Design the support between a cart's pedestal and its touch computer. Datum: the cable hole in the pedestal's flat top; forward is toward the user.

- Pedestal: four M5 threads, 19 mm to each side, 14 mm in front of and behind the datum. The cable hole is 17 mm wide; above it, a cable bush for a 14 mm hole snaps into the support.
- Computer: 1.1 kg, 292 × 188 mm, VESA 75 with M4. The centre of its back is 51 mm forward of the datum and 75 mm above it. The screen leans back 27° from upright.
- Its cable leaves at the centre of the back.
- Load: 50 N pressed on the screen's upper edge, without noticeable give.
- Fixed angle, no hinge. 200 a year, in treatment rooms.

A single bend gives the fixed angle, so this is one piece of folded sheet. The bend lies 84 mm below the screen's centre along the slope, and the upper edge is 94 mm further. The push therefore makes 50 × 178 = 8.9 N·m there. In a section 76 × 4 mm that is 44 MPa, far below what S355 bears.

Stiffness decides the thickness. At 2 mm the bracket would still hold, but would give eight times as much under a finger. The cable bush is sold for 4 mm sheet too.

The foot is 76 mm wide and runs back under all four screws. The upper end widens to a 94 mm square round the VESA holes, with a 24 mm opening for the cable. The bend's inner radius is 6 mm. Black powder coat finishes it.

The model, in build123d:

```python
"""Screen bracket, in the cart's coordinates: the brief's datum lies at (0, 164, 1118), forward is -Y and up is +Z."""

import math
from build123d import *

DECK_Z = 1000
PEDESTAL_H = 118
BRACKET_T, BRACKET_SCREWS = 4, [(s * 19, y) for y in (150, 178) for s in (-1, 1)]
SCREEN_CABLE_Y = 164
SCREEN_H = 188
SCREEN_DEPTH = 30
SCREEN_TILT = 27
SCREEN_FOOT = (44, 1123)
VESA = [(x, y) for x in (-37.5, 37.5) for y in (-37.5, 37.5)]  # VESA 75, M4
PX = (1, 0, 0)
PY = (0, 1, 0)
PZ = (0, 0, 1)
UP = (Align.CENTER, Align.CENTER, Align.MIN)
CUT = Mode.SUBTRACT


def at(point, way=PZ):
    """A place whose z points this way."""
    return Location(Plane(point, x_dir=PY if way[0] else PX, z_dir=way))


def pegs(points, way, d, length, mode=Mode.ADD):
    with Locations(*(at(p, way) for p in points)):
        Cylinder(d / 2, length, align=UP, mode=mode)


def holes(points, way, d, depth):
    pegs(points, way, d, depth, CUT)


def outline(points, plane=Plane.XY, radii=None):
    """A polygon; radii gives each corner's radius, or one for all."""
    radii = [radii or 0] * len(points) if not isinstance(radii, list) else radii
    with BuildSketch() as sketch:
        area = sum(a[0] * b[1] - a[1] * b[0] for a, b in zip(points, [*points[1:], points[0]]))
        Polygon(*(points if area > 0 else points[::-1]), align=None)
        for corner, r in zip(points, radii):
            if r:
                fillet(sketch.vertices().sort_by_distance((*corner, 0))[0], r)
    return plane * sketch.sketch


def strip(points, t, r, plane):
    """The section of a bent sheet: one face runs through the points, the metal lies to its left."""
    ways = [(Vector(*b) - Vector(*a)).normalized() for a, b in zip(points, points[1:])]
    pairs = list(zip([ways[0], *ways], [*ways, ways[-1]]))
    other = [tuple(Vector(*p) + Vector(-a.Y - b.Y, a.X + b.X) * (t / (1 + a.dot(b))))[:2] for p, (a, b) in zip(points, pairs)]
    turns = [round(a.cross(b).Z, 3) for a, b in pairs]
    near, far = ([0 if not k else r + t if k * side > 0 else r for k in turns] for side in (1, -1))
    return outline([*points, *other[::-1]], plane, [*near, *far[::-1]])


def across_x(x):
    return Plane.YZ.offset(x)


def circles(centres, d, plane):
    with BuildSketch(plane) as sketch:
        with Locations(*centres):
            Circle(d / 2)
    return sketch.sketch


def window(half, v0, v1, r, plane=Plane.XY):
    return outline([(-half, v0), (half, v0), (half, v1), (-half, v1)], plane, r)


SCREEN = Pos(0, *SCREEN_FOOT) * Rot(90 - SCREEN_TILT, 0, 0) * Pos(0, SCREEN_H / 2, 0)  # z points out of the glass

t, z = BRACKET_T, DECK_Z + PEDESTAL_H
back = Plane(SCREEN * Pos(0, 0, -SCREEN_DEPTH - t))
top = (SCREEN * Pos(0, -45, -SCREEN_DEPTH)).position
heel = top.Y - (top.Z - z) * math.tan(math.radians(SCREEN_TILT))
with BuildPart() as part:
    extrude(strip([(top.Y, top.Z), (heel, z), (BRACKET_SCREWS[-1][1] + 10, z)], t, 6, across_x(-38)), 76)
    extrude(window(47, -47, 47, 6, back), t)
    extrude(circles(VESA, 4.5, back), t, mode=CUT)
    extrude(circles([(0, 0)], 24, back), t, mode=CUT)
    holes([(x, y, z) for x, y in BRACKET_SCREWS], PZ, 5.5, t)
    holes([(0, SCREEN_CABLE_Y, z)], PZ, 14, t)

result = part.part
```
